A tape library's door contains a small station that swings out on its own hinge. One bracket inside the door carries the station's motor, bolt and switches, above a toothed sector on the station.

Coordinates: x along the door from the station's hinge axis, y inward from the door skin, z up from the station's top.
- Hinge axis: y = 16.5. Sector: module 1, 100 teeth, z = 0 to 2.
- Gear motor above: axis at x = 57.6, y = 29.4; pinion 20 mm across, fitted from above; two M3 screws 21 mm either side. Tooth force up to 40 N. The mesh must be adjustable.
- Bolt: 6 mm, at x = 137.5, y = 16.5, dropping into a slot in the station's top, 9.5 mm along x and 6.6 mm across; screws 14 mm either side.
- Magnetic switch over x = 107, y = 14, its screws at x = 100 and 114, y = 21, magnet top at z = 2, range 8 mm; optical switch near x = 38, y = 11.5. Both hang below.
- Tapping screws, 2.9 mm like those of the bolt and magnetic switch, into the door skin at x = 32.6, 82.6 and 155, z = 27.6.
- Keep clear of a screw head at x = 98, z = 32.
- The cabinet's frame begins at y = 51.5.

Motor, bolt and both switches work against the same swinging station, so one bracket should place them all. It is an angle of 1.5 mm galvanised sheet, 135 mm long, laser-cut and folded once.

The shelf lies at z = 11.6, which leaves room below for the pinion and the switches; a 6 mm deep magnetic switch still ends 3.6 mm from its magnet. It reaches to y = 47.5, 4 mm short of the cabinet's frame. A 21 mm hole lets the pinion through with the motor already assembled, and the bolt has a 7 mm hole.

The upright leaf has three slots along x. The line from hinge to motor lies only 12.6 degrees off that direction, so sliding the bracket changes the gear centres almost one for one. There is 1.5 mm of travel each way. The bolt moves along, and its slot in the station leaves it 1.75 mm each way.

Motor and optical switch get clinched nuts, the bolt and magnetic switch plain pilot holes. A notch in the leaf clears the screw head.

CAD program (build123d, mm):

```python
"""Mail bracket. Slides on its slots to set the mesh.

Drawn in the cabinet's coordinates, with the axes the same way as the brief's; the brief's zero is at x = -158, y = -218.5, z = 558.4.
"""

import math
from build123d import *

X, Y, Z = Vector(1, 0, 0), Vector(0, 1, 0), Vector(0, 0, 1)
CUT = Mode.SUBTRACT
SHEET = 1.5
M3_CLEAR = 3.4
PILOT = 2.3
CLINCH_HOLE = {3: 4.2, 4: 5.4}  # self-clinching nuts
FRONT = -167
DOOR_FACE = -220
DOOR_BACK = DOOR_FACE + SHEET
MAIL_X = -158
MAIL_Y = -202
MAIL_MODULE = 1
MAIL_TEETH = (18, 100)
MAIL_MESH = 12.6
MAIL_MOTOR_Z = 571.5
LATCH = (-20.5, -202)
LATCH_D = 6
REED = (-51, -204.5)


def polar(r, angle, about=(0, 0)):
    return about[0] + r * math.cos(math.radians(angle)), about[1] + r * math.sin(math.radians(angle))


def outline(*points):
    """A polygon; a third number rounds that corner."""
    clockwise = sum(a[0] * b[1] - a[1] * b[0] for a, b in zip(points, points[1:] + points[:1])) < 0
    with BuildSketch() as s:
        Polygon(*[p[:2] for p in points[::-1 if clockwise else 1]], align=None)
        for r in {p[2] for p in points if len(p) > 2 and p[2]}:
            fillet([v for v in s.vertices() if any(p[2:] == (r,) and math.dist(p[:2], (v.X, v.Y)) < 1e-6 for p in points)], r)
    return s.sketch


def rects(w, h, points):
    with BuildSketch() as s:
        with Locations(*points):
            Rectangle(w, h)
    return s.sketch


def discs(d, *points):
    with BuildSketch() as s:
        with Locations(*(points or [(0, 0)])):
            Circle(d / 2)
    return s.sketch


def slots(length, w, points, angle=0):
    with BuildSketch() as s:
        with Locations(*points):
            SlotOverall(length, w, rotation=angle)
    return s.sketch


def prism(axis, start, end, sketch, mode=Mode.ADD, draft=0):
    """Extrudes a sketch along x, y or z; it is drawn in the other two axes, and narrows toward the end by the draft."""
    plane = {"x": Plane.YZ.offset(start), "y": Plane.XZ.offset(-start), "z": Plane.XY.offset(start)}[axis]
    way = {"x": X, "y": Y, "z": Z}[axis] * math.copysign(1, end - start)
    faces = [f if f.normal_at().dot(way) > 0 else -f for f in (plane * sketch).faces()]
    extrude(faces, abs(end - start), dir=way, taper=draft, mode=mode)


def fold(axis, points, start, end, t=SHEET):
    """A strip of sheet, bent at the given corners; the metal lies to the left of the line."""
    corners = [Vector(*p) for p in points]
    lefts = [Z.cross(b - a).normalized() for a, b in zip(corners, corners[1:])]
    near, far = [], []
    for k, p in enumerate(corners):
        a, b = lefts[max(k - 1, 0)], lefts[min(k, len(lefts) - 1)]
        turn, q = round(a.cross(b).Z, 6), p + (a + b) * (t / (1 + a.dot(b)))
        near.append((p.X, p.Y, 2 * t if turn > 0 else t if turn else 0))
        far.append((q.X, q.Y, t if turn > 0 else 2 * t if turn else 0))
    prism(axis, start, end, outline(*near, *far[::-1]))


def seats(way, points):
    """Places for fasteners: on the face under the head, with z pointing out of the work."""
    return [Location(Plane(origin=p, z_dir=way)) for p in points]


def holes(places, d, depth=6, mode=CUT):
    with Locations(*places):
        Cylinder(d / 2, depth, align=(Align.CENTER, Align.CENTER, Align.MAX), mode=mode)


SIDES = (-1, 1)
MAIL_MOTOR = polar(MAIL_MODULE * sum(MAIL_TEETH) / 2, MAIL_MESH, (MAIL_X, MAIL_Y))
MAIL_MOTOR_SCREWS = seats(Z, [(MAIL_MOTOR[0] + s * 21, MAIL_MOTOR[1], MAIL_MOTOR_Z + 0.8) for s in SIDES])
MAIL_BRACKET_SCREWS = seats(Y, [(x, DOOR_BACK + SHEET, 586) for x in (MAIL_MOTOR[0] - 25, MAIL_MOTOR[0] + 25, -3)])
LATCH_SCREWS = seats(Z, [(LATCH[0] + s * 14, LATCH[1], MAIL_MOTOR_Z + SHEET) for s in SIDES])
REED_SCREWS = seats(-Z, [(REED[0] + s * 7, REED[1] + 7, MAIL_MOTOR_Z - SHEET - 2.5) for s in SIDES])
MAIL_SENSOR = Pos(-120, -207, MAIL_MOTOR_Z - SHEET) * Rot(0, 0, 48) * Rot(180, 0, 0)  # sees the sector as soon as the station opens
MAIL_SENSOR_SCREW = [MAIL_SENSOR * Pos(0, 0, 2.5)]
BAND_BOSSES = [(-206, 575), (-60, 590.5), (200, 590.5)]

x, low = MAIL_MOTOR[0], MAIL_MOTOR_Z - SHEET
with BuildPart() as p:
    fold("x", [(DOOR_BACK, 593), (DOOR_BACK, low), (FRONT - 4, low)], x - 31, LATCH[0] + 24)
    prism("z", low, MAIL_MOTOR_Z, discs(LATCH_D + 1, LATCH), CUT)
    prism("y", DOOR_BACK, DOOR_BACK + SHEET, rects(10, 14, [BAND_BOSSES[1]]), CUT)
    holes(LATCH_SCREWS + REED_SCREWS, PILOT)
    prism("z", low, MAIL_MOTOR_Z, discs(21, MAIL_MOTOR), CUT)
    prism("y", DOOR_BACK, DOOR_BACK + SHEET, slots(6, M3_CLEAR, [(q.position.X, q.position.Z) for q in MAIL_BRACKET_SCREWS]), CUT)
    holes(MAIL_MOTOR_SCREWS + MAIL_SENSOR_SCREW, CLINCH_HOLE[3])

result = p.part
```
